Air at up to 6.9 bar drives this piece both ways in a gripper's 114.3 mm bore. Heights count from the bore's floor.
- A flat cap closes the bore at 34.5 mm. The stroke is 18.9 mm, and this piece must provide the stops at both ends. Air enters at the edge, close to floor and cap, and has to reach most of the face at once.
- Below it is a 25.3 mm steel shaft, passing through a 25.8 mm hole in the floor. At the lowest position its end stands 3.5 mm above the floor. It has an M10 thread, 16.5 mm deep.
- It carries an O-ring 107.5 × 3.53, a split guide band 3.9 wide and 1.55 thick, and a ring magnet 104 × 94 × 5, read through the wall at any angle.
- No metal may rub the bore.
- Fitters hold it from above. 250 a year.

Bore and stroke leave 34.5 - 18.9 = 15.6 mm of height. I turn it from 7075-T6 and anodise it.

The metal is 113.7 mm across, 0.3 mm off the bore a side, and the band stands out to guide it. The seal groove is 108.4 mm at its bottom, which squeezes the cord by 16 percent.

Both stops are small, so that air gets under and over the rest: a 40 mm hub 1 mm high below, and a ring 3 mm wide and 0.8 mm high above. Two M5 holes in that ring give a hold for fitting and let air across it.

The socket is 25.36 mm wide and 3.5 mm deep. A recess 7 mm deep takes a low-head M10 screw and its sealing washer. The 4.3 mm left beneath shears at 6,700 / (π × 16 × 4.3) = 31 MPa. The magnet lies in a full ring groove in the top.

The part in FreeCAD (millimetres):

```python
"""Piston. z = 0 at the hub, which stops on the cylinder's floor"""

from math import radians, tan

import FreeCAD as App
import Part
from FreeCAD import Vector

EDGE = 0.5  # broken edges and lead-ins
BORE_D = 114.3
FLOOR_Z = 46.5
CAP_SEAT_Z = 81
PISTON_GROOVE_D, PISTON_GROOVE_W = 108.4, 4.8
M5 = (5, 0.8, 4.2, 5.5)
DRILL_POINT = 140
PISTON_STROKE = 18.9
SHAFT_D = 25.3
BAND_T = 1.55
BAND_PLAY, BAND_GROOVE_W = 0.1, 4.1
PISTON_D, PISTON_LAND, PISTON_CHAMFER = BORE_D - 0.6, 1.5, 0.7
HUB_D, PISTON_HUB_H = 40, 1  # stops on the floor
STOP_R, STOP_W, STOP_H = 40, 3, 0.8  # ring that stops on the cap; the two puller holes let the air across it
PULLER_THREAD, PULLER_DRILLED = 6, 9  # two M5 to hold the piston by, and to draw it
SOCKET_D, SOCKET_DEPTH, SOCKET_EDGE = SHAFT_D + 0.06, 3.5, 0.3
SCREW_HOLE_D = 10.5
SCREW_SEAT_D, SCREW_SEAT_DEPTH = 18, 7
MAGNET = (94, 104, 5)  # a full ring, so that the piston may stand at any angle; about 6 mT in the sensor grooves
MAGNET_PLAY = 0.2
PISTON_H = CAP_SEAT_Z - STOP_H - PISTON_STROKE - FLOOR_Z  # without its stop ring
BAND_Z = PISTON_HUB_H + PISTON_LAND + BAND_GROOVE_W / 2
BAND_GROOVE_D = BORE_D - BAND_PLAY - 2 * BAND_T
PISTON_SEAL_Z = BAND_Z + BAND_GROOVE_W / 2 + PISTON_LAND + PISTON_GROOVE_W / 2
MAGNET_R, MAGNET_GROOVE_W = (MAGNET[0] + MAGNET[1]) / 4, (MAGNET[1] - MAGNET[0]) / 2 + MAGNET_PLAY
MAGNET_DEPTH = MAGNET[2] + MAGNET_PLAY
PULLER_HOLES = [(STOP_R, 0), (-STOP_R, 0)]


def revolved(profile):
    """Solid of a closed profile of (radius, z) points, turned about the z axis."""
    points = [Vector(r, 0, z) for r, z in profile]
    face = Part.Face(Part.makePolygon(points + points[:1]))
    return face.revolve(Vector(0, 0, 0), Vector(0, 0, 1), 360)


def point(d):
    """Length of a drill's point."""
    return d / 2 / tan(radians(DRILL_POINT / 2))


def drilled(d, depth, mouth=0, thread=0, thread_depth=0):
    """The room of a hole that goes down from z = 0, with its countersink, threaded or reamed length and drill point."""
    top = max(d, thread) / 2
    wall = [(mouth / 2, 0), (top, top - mouth / 2)] if mouth else [(top, 0)]
    if thread:
        wall += [(top, -thread_depth), (d / 2, -thread_depth)]
    return revolved([(0, 0), (0, -depth - point(d)), (d / 2, -depth), *reversed(wall)])


def tapped(size, thread_depth, depth):
    major, _, core, mouth = size
    return drilled(core, depth, mouth, major, thread_depth)


seat_z = PISTON_H - SCREW_SEAT_DEPTH
band_low, band_high = BAND_Z - BAND_GROOVE_W / 2, BAND_Z + BAND_GROOVE_W / 2
seal_low, seal_high = PISTON_SEAL_Z - PISTON_GROOVE_W / 2, PISTON_SEAL_Z + PISTON_GROOVE_W / 2
magnet_in, magnet_out = MAGNET_R - MAGNET_GROOVE_W / 2, MAGNET_R + MAGNET_GROOVE_W / 2

piston = revolved([
    # hub and underside
    (SOCKET_D / 2 + SOCKET_EDGE, 0), (HUB_D / 2, 0), (HUB_D / 2 + PISTON_HUB_H, PISTON_HUB_H),
    (PISTON_D / 2 - PISTON_CHAMFER, PISTON_HUB_H), (PISTON_D / 2, PISTON_HUB_H + PISTON_CHAMFER),
    # band groove
    (PISTON_D / 2, band_low), (BAND_GROOVE_D / 2, band_low),
    (BAND_GROOVE_D / 2, band_high), (PISTON_D / 2, band_high),
    # seal groove
    (PISTON_D / 2, seal_low), (PISTON_GROOVE_D / 2, seal_low),
    (PISTON_GROOVE_D / 2, seal_high), (PISTON_D / 2, seal_high),
    (PISTON_D / 2, PISTON_H - PISTON_CHAMFER), (PISTON_D / 2 - PISTON_CHAMFER, PISTON_H),
    # magnet groove
    (magnet_out + EDGE, PISTON_H), (magnet_out, PISTON_H - EDGE), (magnet_out, PISTON_H - MAGNET_DEPTH),
    (magnet_in, PISTON_H - MAGNET_DEPTH), (magnet_in, PISTON_H - EDGE), (magnet_in - EDGE, PISTON_H),
    # stop ring
    (STOP_R + STOP_W / 2 + STOP_H, PISTON_H), (STOP_R + STOP_W / 2, PISTON_H + STOP_H),
    (STOP_R - STOP_W / 2, PISTON_H + STOP_H), (STOP_R - STOP_W / 2 - STOP_H, PISTON_H),
    # screw seat, screw hole and socket
    (SCREW_SEAT_D / 2 + EDGE, PISTON_H), (SCREW_SEAT_D / 2, PISTON_H - EDGE), (SCREW_SEAT_D / 2, seat_z),
    (SCREW_HOLE_D / 2, seat_z), (SCREW_HOLE_D / 2, SOCKET_DEPTH),
    (SOCKET_D / 2, SOCKET_DEPTH), (SOCKET_D / 2, SOCKET_EDGE),
])

puller_hole = tapped(M5, PULLER_THREAD, PULLER_DRILLED)
for x, y in PULLER_HOLES:
    piston = piston.cut(puller_hole.translated(Vector(x, y, PISTON_H + STOP_H)))

result = piston
Part.show(result)
```
